A delivery robot backs on to its dock, and sprung pads there feed it through two of these contacts.

- Current: 5 A for about four hours.
- The pads need a flat face 8 mm high and at least 25 mm wide.
- That face stands 15 mm in front of a flat plastic block.
- The block has two holes, 25 mm either side of the centre, lined with metal sleeves of 5 mm outside and 3.2 mm bore for M3 screws. The cable's ring lug goes on one of these screws, behind the block.
- The second contact lies 26 mm above the first, and the two must never touch.
- The face is wiped at every docking and meets damp floor air.
- 6,000 a year.

The contact is a small hat in 1 mm brass: a raised face on two legs, with a foot at each end. Two legs keep the face square when a pad presses off centre. Brass conducts well and bends easily; 5 µm of nickel keeps the face from tarnishing.

It is laser-cut as an 8 mm strip and bent four times. The face is 32 mm long outside, with 28 mm flat between the bends. The full section of 8 mm² carries 5 A at 0.6 A/mm².

The feet have 3.8 mm holes, which let the contact settle on its M3 screws. They clamp it on the metal sleeves, so the joint does not loosen as plastic creeps. At 8 mm wide, two contacts keep 18 mm of air between them.

CAD program (build123d, mm):

```python
"""Charging contact. The block's face is z = 0; z points out toward the dock, and y points up."""

from build123d import *

def mirrored(*spots):
    return [(side * x, *rest) for x, *rest in spots for side in (-1, 1)]


M3_CLEAR = 3.4
FAR = 400  # reach of cuts that go right through
CONTACT_LONG = 32
CONTACT_WIDE = 8
CONTACT_T = 1
CONTACT_SCREW_X = 25
CONTACT_HIGH = 14


def hat(half, high, foot):
    return [(-half - foot, 0), (-half, 0), (-half, high), (half, high), (half, 0), (half + foot, 0)]


CONTACT_PATH = hat(CONTACT_LONG / 2 - CONTACT_T, CONTACT_HIGH, 16)


def holes(places, d, deep=2 * FAR):
    with Locations(*places):
        Cylinder(d / 2, 2 * deep, mode=Mode.SUBTRACT)


def beside(path, by):
    """The polyline that runs on the left of a path."""
    spots = [Vector(*p) for p in path]
    left = [(b - a).normalized().rotate(Axis.Z, 90) for a, b in zip(spots, spots[1:])]
    return [tuple(p + (m + n) * (by / (1 + m.dot(n))))[:2] for p, m, n in zip(spots, left[:1] + left, left + left[-1:])]


def bent(path, t, wide, radius=None):
    """Sheet bent along a path in x and z; the inside radius is one thickness unless given."""
    other, radius = beside(path, t), radius or t
    with BuildPart() as sheet:
        with BuildSketch(Plane.XZ) as section:
            Polygon(*path, *other[::-1], align=None)
            for a, b, c, across in zip(path, path[1:], path[2:], other[1:]):
                turns_left = (Vector(b) - Vector(a)).cross(Vector(c) - Vector(b)).Z > 0
                for corner, r in zip((b, across), (radius + t, radius) if turns_left else (radius, radius + t)):
                    fillet(section.vertices().sort_by_distance((*corner, 0))[0], r)
        extrude(amount=wide / 2, both=True)
    return sheet.part


with BuildPart() as contact:
    add(bent(CONTACT_PATH, CONTACT_T, CONTACT_WIDE))
    holes(mirrored((CONTACT_SCREW_X, 0)), M3_CLEAR + 0.4)

result = contact.part
```
